Inside a cast epoxy pole for 12 kV, this conductor leads 630 A from a flat copper riser up to a busbar. It must also bear 20 kA for one second. Heights are from the riser's top face. The riser is 40 wide and 10 thick, with a 16 mm hole for you. Epoxy surrounds the stem: a collar 70 across up to 35, then a cone from 56 down to 46 across, ending at 125. The busbar must rest on metal, not on resin. It is 10 thick with a 17.5 hole, and is clamped by an M16 stud that reaches 26 past its underside. When a busbar is taken off, its rubber jacket pulls upward on the cone and stem. The pole is sealed for life. 3600 a year.

Current, a bolted joint and a grip in the resin all meet in one round piece, so it is turned from ETP copper bar. At 32 across it leaves 7 of epoxy at the cone's tip. Beside the M16 thread, the thinnest place above the riser, 804 − 201 = 603 mm² remain: 1 A/mm² at 630 A, and 33 A/mm² at 20 kA, which warms it by only about 6 K in a second.

A spigot of 15.9 × 10 centres it in the riser, and the shoulder brings the full diameter down on the bar. The joint is brazed, because nobody can tighten it later.

The top stands at 126, 1 above the resin, so the stud clamps copper on copper. The thread is 29 deep for the stud's 26; soft copper needs that length. The stem is silvered after brazing, to keep the contact face good.

Two grooves, 1 deep and 4 wide, key it against the jacket's pull. They lie between 12 and 28, where the collar has 19 of resin round the stem.

The model, in FreeCAD:

```python
"""Bus stem."""

import FreeCAD as App
import Part
from FreeCAD import Vector
from math import radians, tan

THREADS = {4: (0.7, 3.3), 5: (0.8, 4.2), 6: (1, 5), 8: (1.25, 6.8), 10: (1.5, 8.5), 12: (1.75, 10.2), 16: (2, 14)}  # pitch, tap drill
SLIDING = 0.1
LEAD_IN = 1
EDGE_BREAK = 0.5
DRILL_ANGLE = 118
CONE_LONG = 90
CONE_THREAD = 29
BAR_THICK = 10
BUS_STEM, STEM_SPIGOT, STEM_GROOVE, STEM_GROOVES_Z = 32, 16, 30, ((12, 16), (24, 28))
BUS_CONE_Z = 1325
RISER_Z = 1290
BUS_Z = BUS_CONE_Z + CONE_LONG + 1


def cylinder(d, start, end):
    """A round piece along z."""
    return Part.makeCylinder(d / 2, end - start, Vector(0, 0, start))


def chamfer_end(shape, size, z):
    """Chamfers the round edge at a height."""
    edges = [e for e in shape.Edges if isinstance(e.Curve, Part.Circle) and abs(e.CenterOfMass.z - z) < 1e-4]
    return shape.makeChamfer(size, edges)


def groove(d, start, end):
    """The ring to cut away for a groove down to a diameter."""
    return cylinder(2 * d, start, end).cut(cylinder(d, start, end))


def drill_point(d):
    return d / 2 / tan(radians(DRILL_ANGLE / 2))


def blind_hole(z, d, deep):
    point = Part.makeCone(d / 2, 0, drill_point(d), Vector(0, 0, z - deep), Vector(0, 0, -1))
    return cylinder(d, z - deep, z).fuse(point)


def tapped(z, d, deep):
    """A blind thread under a height, drilled three pitches deeper."""
    pitch, core = THREADS[d]
    return blind_hole(z, core, deep + 3 * pitch).fuse(cylinder(d, z - deep, z))


high = BUS_Z - RISER_Z
spigot = chamfer_end(cylinder(STEM_SPIGOT - SLIDING, -BAR_THICK, 0), LEAD_IN, -BAR_THICK)
body = chamfer_end(cylinder(BUS_STEM, 0, high), EDGE_BREAK, 0)
body = chamfer_end(body, LEAD_IN, high)
stem = body.fuse(spigot)
for span in STEM_GROOVES_Z:  # key it into the resin
    stem = stem.cut(groove(STEM_GROOVE, *span))
stem = stem.cut(tapped(high, 16, CONE_THREAD))

result = stem.removeSplitter()
Part.show(result)
```
